A gearmotor sits in an oil-filled tube under water. This part brings its torque out through a seal to a pinion. Heights are from the gearmotor's face.

- The motor's shaft is 6 mm across and reaches 16 mm out, with a flat 2.5 mm from its axis. A boss round it is 2 mm high.
- Up to 36.2 mm there is a round space 16.1 mm wide; above it, a passage of 8 mm.
- A lip seal for a 6 mm shaft sits between 38.7 and 45.7 mm.
- A plain bush with a 6 mm bore supports the part from 57 to 67 mm.
- The pinion, with a 6 mm bore, stands from 67 to 91 mm. A 2 mm cross pin holds it at 72 mm.

The torque is 0.6 N m at 60 rpm, both ways, and 0.74 N m when the motor stalls at its current limit. There is oil below the seal and sea water above it. Two are needed a year.

I make coupling and shaft in one piece, as a separate coupling would add a joint inside the narrow oil space.

The lower end is 14 mm across and 32 long, which leaves about 1 mm all round. It starts 3 mm above the motor's face, clear of the boss. Its 6 mm bore is 13.5 mm deep and takes 13 mm of the motor's shaft. An M3 set screw presses on the flat; its tip reaches 1.15 mm to either side, so a stall loads it with up to 0.74 / 0.00115 = 640 N.

The stem is 5.98 mm and runs through seal, bush and pinion up to the pinion's top, for a length of 88 mm in all. At 0.74 N m its shear stress is 18 MPa, apart from the hole for the cross pin.

Half of the shaft stands in sea water, so it is 316. The stem is turned on a centre and then held in a collet while the coupling is bored, which keeps both on one axis. The 0.6 mm chamfer on its tip spares the seal's lip as it goes on. The lip then slides over the hole for the cross pin too, where sharp edges can cut it, so both mouths of that hole have a radius of 0.3 mm, polished.

The model, in CadQuery:

```python
"""Drive shaft. It stands on z = 0, which lies 3 mm above the gearmotor's face."""

import cadquery as cq

BLOCK_H = 22
RAIL_FROM = 105
RAIL_L = 660
RAIL_TO = RAIL_FROM + RAIL_L
HEAD_TOP = RAIL_TO + BLOCK_H
BUSH_FLANGE = 1
PINION_Z = HEAD_TOP + BUSH_FLANGE
PINION_HUB_H = 13
PINION_FACE = 11
PINION_PIN = 2
PIN_H = 5
PIN_MOUTH_R = 0.3  # polished: the seal's lip slides over the cross pin's hole
SHAFT_D = 6
STEM_D, COUPLING_D, COUPLING_H, COUPLING_BORE, COUPLING_GAP, SET_SCREW_H = 5.98, 14, 32, 13.5, 3, 7
SET_SCREW_D, SET_SCREW_L = 3, 6
PILOT_H = 2

MOTOR_HEAD_FLANGE, MOTOR_HEAD_SPIGOT = 24, 22
MOTOR_TOP = RAIL_TO + PILOT_H
MOTOR_FACE = MOTOR_TOP - (MOTOR_HEAD_FLANGE + MOTOR_HEAD_SPIGOT)
DRIVE_SHAFT_Z = MOTOR_FACE + COUPLING_GAP
DRIVE_SHAFT_L = PINION_Z + PINION_HUB_H + PINION_FACE - DRIVE_SHAFT_Z

# threads stand at their major diameter
set_screw_tap = (
    cq.Workplane("YZ", origin=(COUPLING_D / 2, 0, SET_SCREW_H))
    .circle(SET_SCREW_D / 2)
    .extrude(-SET_SCREW_L)
)
stem_pin_hole = (
    cq.Workplane("XZ", origin=(0, 0, PINION_Z + PIN_H - DRIVE_SHAFT_Z))
    .circle(PINION_PIN / 2)
    .extrude(SHAFT_D, both=True)
)

shaft = (
    cq.Workplane("XY")
    .circle(COUPLING_D / 2)
    .extrude(COUPLING_H)
    .faces(">Z")
    .workplane()
    .circle(STEM_D / 2)
    .extrude(DRIVE_SHAFT_L - COUPLING_H)
    .faces("<Z or >Z")
    .edges()
    .chamfer(0.6)
    .faces("<Z")
    .workplane(origin=(0, 0, 0))
    .cskHole(SHAFT_D, SHAFT_D + 0.8, 90, COUPLING_BORE)
    .faces("<Z")
    .workplane(origin=(0, 0, 0))
    .hole(SHAFT_D - 0.2, COUPLING_BORE + 0.6)
    .cut(set_screw_tap)
    .cut(stem_pin_hole)
)
shaft = (
    shaft.edges()
    .filter(lambda e: e.geomType() not in ("LINE", "CIRCLE") and e.Center().z > COUPLING_H)
    .fillet(PIN_MOUTH_R)
)

result = shaft
```
